I need the upper front frame plate of a spraying drone, 300 a year. It ties two beams together, forms the upper half of two arm hinges and roofs a sealed electronics bay.

Datum is the airframe's centre, y toward the nose, x to the right from above. M4 beam bolts: x ±104.5, y 112, 134 and 176. Hinge bushes, 12 mm: (±172, 224). Stop-post dowels, 7 mm: (125.4, 211.0) and (-151.2, 180.4). Lock housings, 12 mm: (143.0, 193.2) and (-136.6, 200.8). A deck on top needs M3 fixings at x ±80, y 120 and 187.

The bay's gasket presses from below; its inner edge is x ±82.5, y 106.5 to 199.5. Inside it, four board screws at x ±35, y 115 and 195 must be reachable from above. A hood's inner face passes in front at y 238 and at the sides at x ±115, with 38 mm corners; behind y 222 its rim lies on a gasket on top of the plate. The tank needs everything behind y 101.

Each hinge bush pushes with 1.2 kN in the plate's plane. Outdoors, with farm chemicals.

The loads lie in the plane and every feature goes straight through, so this is a flat laser-cut plate of 6061-T6, anodised. At 4 mm thick a hinge bush bears on 12 x 4 mm, which makes 1,200 / 48 = 25 MPa. The same thickness gives an M3 thread eight turns, so the deck's screws need no nuts inside the closed bay.

Two horns carry the hinges out to x ±172 and leave at least 10 mm of metal between bush hole and outer edge. The front edge is drawn in at its corners to stay inside the hood.

The opening is 140 x 88 mm, centred at y 155. It uncovers all four board screws and stays inside the gasket's inner edge, by only 0.5 mm toward the nose. The seats for bushes, dowels and locks are reamed in a jig after cutting, because they set how the arms line up.

The model, in build123d:

```python
"""Nose plate. The roof of the sealed bay: it is open only between the bay and the hood.

The plate has y toward the nose, and z = 0 is its underside. The list of the arms' places has y toward the tail;
the front forks are the rear ones turned half round about z, so the plate takes its holes from the rear ones.
"""

from build123d import *

ARM_Z = 483                          # height of the arms' axes
PIVOT_X, PIVOT_Y = 172, 224          # fold axes
ARM_ANGLE = 40
CLEAR = {3: 3.4, 4: 4.5, 5: 5.5}     # clearance holes
PLATE_T = 4
BODY_HALF, BAY_Y = 117, 101
HORN = [(BODY_HALF, BAY_Y), (BODY_HALF, 118), (191, 222), (191, 245), (152, 245), (128, 221)]
PLATE_BROW = [(106, 221), (95, 231), (77, 236)]
WELL_W = 140
BEAM_W = 25
BEAM_X = BODY_HALF - BEAM_W / 2
LEG_Y, SOCKET_BOLT_Y, INNER_BOLT_X = 155, 21, 80
BEAM_BOLT_YS = (112, LEG_Y - SOCKET_BOLT_Y, LEG_Y + SOCKET_BOLT_Y)
RIM_SCREWS = [(side * INNER_BOLT_X, y) for side in (1, -1) for y in (120, 187)]
HATCH_L = 88
TAIL_W = 28
BUSH_D = 12
POST_D = 12
POST_X = -44
DOWEL_D = 7
POST_Y = (TAIL_W + POST_D) / 2
LOCK_X = -42
LOCK_Y = -5
HOUSING_D = 12
POWER_Y = -LEG_Y
CUT = Mode.SUBTRACT
Z = Vector(0, 0, 1)


def outline(points, plane=Plane.XY, inset=0, corner=0):
    """A closed polygon on a plane, drawn in by inset, with round corners."""
    corners = [Vector(p) for p in points]
    following = [*corners[1:], corners[0]]
    inward = Z if sum(a.cross(b).Z for a, b in zip(corners, following)) > 0 else -Z
    normals = [inward.cross(b - a).normalized() for a, b in zip(corners, following)]
    corners = [p + (m + n) * (inset / (1 + m.dot(n))) for p, m, n in zip(corners, [normals[-1], *normals], normals)]
    with BuildSketch(plane) as sketch:
        Polygon(*corners[::int(inward.Z)], align=None)
        if corner:
            fillet(sketch.vertices(), corner)
    return sketch.sketch


def mirrored(half):
    return [*half, *[(-x, y) for x, y in reversed(half)]]


ARM_HEADINGS = (180 + ARM_ANGLE, -ARM_ANGLE, ARM_ANGLE, 180 - ARM_ANGLE)  # front left, front right, rear right, rear left
ARM_PLACES = [Pos(x * PIVOT_X, y * PIVOT_Y, ARM_Z) * Rot(Z=heading) for (x, y), heading in zip(((-1, -1), (1, -1), (1, 1), (-1, 1)), ARM_HEADINGS)]


def at_rear_forks(x, y):
    return [tuple((arm * Pos(x, y)).position)[:2] for arm in ARM_PLACES[2:]]


def horn_plate(brow, *holes):
    """What all four frame plates share: two horns, and the holes of folds and beams. holes: more of them, as (places, diameter)."""
    with BuildPart() as part:
        extrude(outline(mirrored(HORN + brow), corner=5), PLATE_T, dir=Z)
        for places, d in ((at_rear_forks(0, 0), BUSH_D), (at_rear_forks(POST_X, POST_Y), DOWEL_D), *holes):
            with Locations(*places):
                Hole(d / 2)
        with Locations(*[(side * BEAM_X, y) for side in (1, -1) for y in BEAM_BOLT_YS]):
            Hole(CLEAR[4] / 2)
    return part.part


LOCK_SEATS = (at_rear_forks(LOCK_X, LOCK_Y), HOUSING_D)

with BuildPart() as part:
    add(horn_plate(PLATE_BROW, LOCK_SEATS, (RIM_SCREWS, 3)))  # M3
    with BuildSketch():
        with Locations((0, -POWER_Y)):
            RectangleRounded(WELL_W, HATCH_L, 2)
    extrude(amount=PLATE_T, mode=CUT)

result = part.part
```
